- Carries the friction lining of a forearm lock and passes its torque to a diaphragm; 20 a year.
- z runs from the motor's face. All sizes are about the lock's axis.
- Nut: 12.4 mm body, z 12.6 to 17.2, backing off by 0.6 mm; 5 mm nose to z 20.4. It pushes with 420 N and must not turn. Disc springs, 10 mm across, press at z 19.6.
- Lining: 28.2 mm bore, z 15.7 to 22.2.
- Diaphragm: top at z 7.5, 40 mm across, with two M3 screws for the cone at y ±17.2. Two more at x ±17.2 hold it to the fixed plate; their 5.5 mm heads need a key from the front.
- Posts of 3.97 mm stand at x ±11.2. Leads up to 2.4 mm pass on both y sides.
- Room: 41 mm bore; a turning rim from z 16.7 outside the lining; plugs from z 25.7.
- Slip torque: 6.4 N m.

The lining must run true to the nut, so its 28.14 mm seat and the nut's 12.5 mm bore are turned together, from 7075-T6. The front stays closed: 1.8 mm of metal takes the nose's 420 N and keeps the screw's grease from the lining side.

Behind the lining, a flange reaches 40 mm across in y only. Flats 28.4 mm apart clear the plate's screw heads in x and leave the key a straight way in. Two lugs, 7 mm wide, reach back to the diaphragm. At 17.2 mm radius each M3 screw carries 6400 / (2 × 17.2) = 186 N.

The rest is milled round what passes through. Windows of 8.6 x 4.4 mm take the leads, and 4.4 mm holes clear the posts by 0.2 mm. A cross hole at 45° takes a pressed 2 mm pin, which enters the nut's keyway; it stops the nut turning and keeps nut and springs in the cone.

The model, in CadQuery:

```python
"""Lock cone."""

import math
import cadquery as cq

PIN_TIGHT = 0.02  # off the reamer for a dowel that is pressed in
EDGE = 0.4  # lead-in and broken edges

BOARD_SCREW_R = 11.2
LOCK_STROKE = 0.6

# the lock screw
collar_end = 12
nut_back = collar_end + LOCK_STROKE

LOCK_BORE = 12.5
GUIDE_PIN_D = 2
NOSE_IN = 0.8

# the plunger: the screw's nut, with a stack of disc springs on its nose
nose_d = 5
body = 4.6
stack = 2.4
seat = nut_back + body + stack
end = seat + NOSE_IN
recess = nose_d + 0.5
pin_z = nut_back + GUIDE_PIN_D / 2 + 0.5

LOCK_RIB_H = 7
DIAPHRAGM_T = 0.5
LINING_L = 6.5
CONE_PIN_ANGLE = 45
NOTCH_R = 7.3
CONE_WINDOW = (8.6, 4.4, 2.1)
POST_D = 4
CONE_LUG_Z = LOCK_RIB_H + DIAPHRAGM_T

# screw_r and screw_d: the diaphragm's screws; seat_d: the lining's bore; front: of the cone
plate_d = 41
screw_r = 17.2
screw_d = 3
seat_d = 28.2
front = 22.2
lining_back = front - LINING_L
diaphragm_d = plate_d - 1
lug_w = screw_d + 4
lug_r = math.floor(screw_r - 4.5)
flats = seat_d + 0.2

bore_r = LOCK_BORE / 2
rim_r = diaphragm_d / 2
seat_r = (seat_d - 0.06) / 2
size = diaphragm_d

cone = (
    cq.Workplane("XZ")
    .polyline([
        (bore_r, nut_back + 0.3),
        (bore_r + 0.3, nut_back),
        (lug_r, nut_back),
        (lug_r, CONE_LUG_Z),
        (rim_r - 0.2, CONE_LUG_Z),
        (rim_r, CONE_LUG_Z + 0.2),
        (rim_r, lining_back),
        (seat_r, lining_back),
        (seat_r, front - EDGE),
        (seat_r - EDGE, front),
        (0, front),
        (0, end),
        (recess / 2, end),
        (recess / 2, seat),
        (bore_r, seat),
    ])
    .close()
    .revolve(360, (0, 0, 0), (0, 1, 0))
)

# two lugs are left
beside_lugs = (
    cq.Workplane("XY")
    .pushPoints([((lug_w + size) / 2, 0), (-(lug_w + size) / 2, 0)])
    .rect(size, size)
    .extrude(nut_back)
)
cone = cone.cut(beside_lugs)
cone = cone.intersect(cq.Workplane("XY").rect(flats, 2 * size).extrude(2 * front))

window_y = NOTCH_R + CONE_WINDOW[1] / 2
cone_windows = (
    cq.Workplane("XY", origin=(0, 0, nut_back))
    .pushPoints([(0, window_y), (0, -window_y)])
    .rect(CONE_WINDOW[0], CONE_WINDOW[1])
    .extrude(front)
    .edges("|Z")
    .fillet(CONE_WINDOW[2])
)
cone = cone.cut(cone_windows)

post_holes = (
    cq.Workplane("XY", origin=(0, 0, nut_back))
    .pushPoints([(BOARD_SCREW_R, 0), (-BOARD_SCREW_R, 0)])
    .circle((POST_D + 0.4) / 2)
    .extrude(front - nut_back)
)
lug_threads = (
    cq.Workplane("XY", origin=(0, 0, CONE_LUG_Z))
    .pushPoints([(0, screw_r), (0, -screw_r)])
    .circle(screw_d / 2)
    .extrude(lining_back - CONE_LUG_Z)
)
pin_hole = (
    cq.Workplane("YZ", origin=(bore_r - 0.5, 0, pin_z))
    .circle((GUIDE_PIN_D - PIN_TIGHT) / 2)
    .extrude(rim_r - bore_r + 0.5)
    .rotate((0, 0, 0), (0, 0, 1), CONE_PIN_ANGLE)
)

result = cone.cut(post_holes).cut(lug_threads).cut(pin_hole)
```
